The drive of a drone's folding leg needs a dust cover that also holds its two limit switches. Take the leg's pivot as origin, x outward, y along the pivot, z up, in mm. The cover hangs from a flange whose underside is at z 23.5, by M3 screws at (−18,±28.5). Inside it, two levers within y ±16 sweep a radius of 37.3 about the pivot and dip to about z −23; the leg itself leaves outward. A nut at x −25 slides up and down, and its ends reach y ±22. Each switch is 6.5 × 5.8 × 12.8, stands upright at x −34 and z ±11 with its back at y 22.7, and has two M2 threads 6.5 apart in z. The battery rail beside it leaves room as far as x −43. There is no load beyond wind and the switches' springs. 400 a year.

With no load to speak of and 400 a year, a mould would hardly pay. PA12 printed from powder needs no tool and takes the ears and screw holes as drawn.

The cover is a hood of 1.5 mm walls: a back and two cheeks. The back's inner face is at x −41, which leaves 3.7 to the sweeping levers and keeps the outside at −42.5, clear of the rail. The cheeks stand at y ±22.7, just past the nut's ends and level with the backs of the switches.

It stays open below, because the levers dip under its lower edge at z −18, and open outward for the leg. So it keeps off dust and splashes from the hub's side but doesn't seal.

One cheek has four holes of 2.4 for the switches' M2 screws, so both switches are fitted before the hood goes up. Two ears, 2.5 thick, take the M3 screws from below.

The part in build123d (millimetres):

```python
"""Retract cover."""

from build123d import *

CLEAR = {2: 2.4, 2.5: 2.9, 3: 3.4, 4: 4.5}  # ISO 273 medium
PLATE_T = 1.52
FLOOR_Z = 443
BELLY_Z = FLOOR_Z - PLATE_T
PIVOT_Z = 414
FLANGE_T = 4
COVER_SCREW = (-18, 28.5)
COVER_X, COVER_Y, COVER_LOW, COVER_WALL = (-42.5, -13), 22.7, -18, 1.5
SWITCH_X = -34
SWITCH_Z = 11
SWITCH_HOLES = 6.5
DOWN = (0, 0, -1)
BACK = (0, 1, 0)
LOW = (Align.CENTER, Align.CENTER, Align.MIN)
CUT = Mode.SUBTRACT


def figure(points, mode=Mode.ADD):
    """Adds a polygon to the sketch; a third number rounds that corner."""
    flat = [p[:2] for p in points]
    if sum(a[0] * b[1] - a[1] * b[0] for a, b in zip(flat, flat[1:] + flat[:1])) < 0:
        flat.reverse()
    with BuildSketch() as sketch:
        Polygon(*flat, align=None)
        for x, y, radius in (p for p in points if len(p) > 2):
            fillet(sketch.vertices().sort_by_distance((x, y, 0))[0], radius)
    add(sketch.sketch, mode=mode)


def rod(at, way, d, length, mode=Mode.ADD):
    with Locations(Plane(at, z_dir=way)):
        Cylinder(d / 2, length, align=LOW, mode=mode)


def hole(at, way, d, depth):
    rod(at, way, d, depth, CUT)


def brick(x, y, z, mode=Mode.ADD):
    """A box between two values on each axis."""
    with Locations((sum(x) / 2, sum(y) / 2, sum(z) / 2)):
        Box(abs(x[1] - x[0]), abs(y[1] - y[0]), abs(z[1] - z[0]), mode=mode)


def span(width, middle=0):
    return middle - width / 2, middle + width / 2


def switch_screws():
    return [a * SWITCH_Z + b * SWITCH_HOLES / 2 for a in (-1, 1) for b in (-1, 1)]


(x0, x1), top, w = COVER_X, BELLY_Z - PIVOT_Z - FLANGE_T, COVER_WALL
with BuildPart() as cover:
    with BuildSketch(Plane.XZ):
        figure([(x0, top), (x0, COVER_LOW + 5), (x0 + 5, COVER_LOW), (x1 - 6, COVER_LOW), (x1, COVER_LOW + 14), (x1, top)])
    extrude(amount=COVER_Y + w, both=True)
    brick((x0 + w, 0), span(2 * COVER_Y), (COVER_LOW, top), CUT)
    for s in (-1, 1):
        brick(span(9, COVER_SCREW[0]), (s * COVER_Y, s * (COVER_SCREW[1] + 4.5)), (top - 2.5, top))
        hole((COVER_SCREW[0], s * COVER_SCREW[1], top), DOWN, CLEAR[3], 3)
    for z in switch_screws():
        hole((SWITCH_X, COVER_Y, z), BACK, CLEAR[2], w)

result = cover.part
```
